A vacuum gripper lifts cartons of up to 17.5 kg by their top. Between its flat metal underside and the cardboard goes a soft sealing layer, which is this part.

Take the centre of the underside as datum.
- The plate is 300 x 130 mm with 40 mm corner radii.
- It has 24 air ports, each 8 mm long and 3 wide, in eight columns 34 mm apart and three rows 38 mm apart, centred on the datum.
- Each port shuts by itself if no carton covers it, so air must not pass from one port's area to the next.

Vacuum settles at about 29.5 kPa on porous board. The grip should be at least three times the carton's weight. Tops may be bowed, taped or have a gap between the flaps. The layer wears and gets replaced; expect 20 a year plus spares.

Three times 17.5 kg is 515 N, which at 29.5 kPa takes 175 cm² of open area. So the openings must be as large as the port grid allows.

Each port gets its own cell with 4 mm corners: 28 x 14 mm in the middle row, and 28 x 41 mm in the outer rows, where the cells reach further inward from their ports. That leaves 6 mm of foam between neighbours both ways, and the walls keep a leaking cell to itself. The four corner cells are trimmed so that at least 6 mm of rim follows the rounded outline. Together the cells open about 210 cm²: 0.021 x 29,500 = 620 N, or 3.6 times the weight, with every cell covered. An open flap gap along the middle row shuts its eight ports. With equal cells of 28 x 32 mm in all three rows, that would leave about 2.4 times at the same vacuum, short of the three asked for. So the middle row gives up area to the outer ones. The outer rows alone open about 179 cm², which gives 528 N or 3.1 times the weight, as long as the gap lies within the middle row's 14 mm.

The material is closed-cell foam, because open cells would leak through the walls. It is 10 mm thick, to follow bowed tops and tape. The outline is 292 x 122 mm, 4 mm inside the plate all round, so squeezed foam has room to bulge.

It is laser cut from sheet, so spares need no tool.

The model, in CadQuery:

```python
"""Foam pad. z = 0 is its face toward the carton; the plate's underside, the brief's datum, is at z = 10."""

import cadquery as cq

PAD_L = 300
PAD_W = 130
PAD_R = 40
FOAM_T = 10
PORT_PITCH, ROW_PITCH, PORT_COLUMNS, PORT_ROWS = 34, 38, 8, (-1, 0, 1)
PORTS = [((i - (PORT_COLUMNS - 1) / 2) * PORT_PITCH, k * ROW_PITCH) for i in range(PORT_COLUMNS) for k in PORT_ROWS]
FOAM_INSET, CELL_R, CELL_RIM = 4, 4, 6
MIDDLE_CELL, OUTER_CELL, OUTER_CELL_Y = (28, 14), (28, 41), 33.5  # a flap gap opens only the narrow middle row; the outer rows hold the carton alone


def pad_plate(thickness, inset=0):
    return (
        cq.Workplane("XY")
        .box(PAD_L - 2 * inset, PAD_W - 2 * inset, thickness, centered=(True, True, False))
        .edges("|Z")
        .fillet(PAD_R - inset)
    )


blank, rim = pad_plate(FOAM_T, FOAM_INSET), FOAM_INSET + CELL_RIM
cells = (
    cq.Workplane("XY")
    .pushPoints([(x, y) for x, y in PORTS if y == 0])
    .rect(*MIDDLE_CELL)
    .extrude(FOAM_T)
    .pushPoints([(x, y / ROW_PITCH * OUTER_CELL_Y) for x, y in PORTS if y != 0])
    .rect(*OUTER_CELL)
    .extrude(FOAM_T)
    .edges("|Z")
    .fillet(CELL_R)
    .intersect(pad_plate(FOAM_T, rim))
)
foam = blank.cut(cells)

result = foam
```
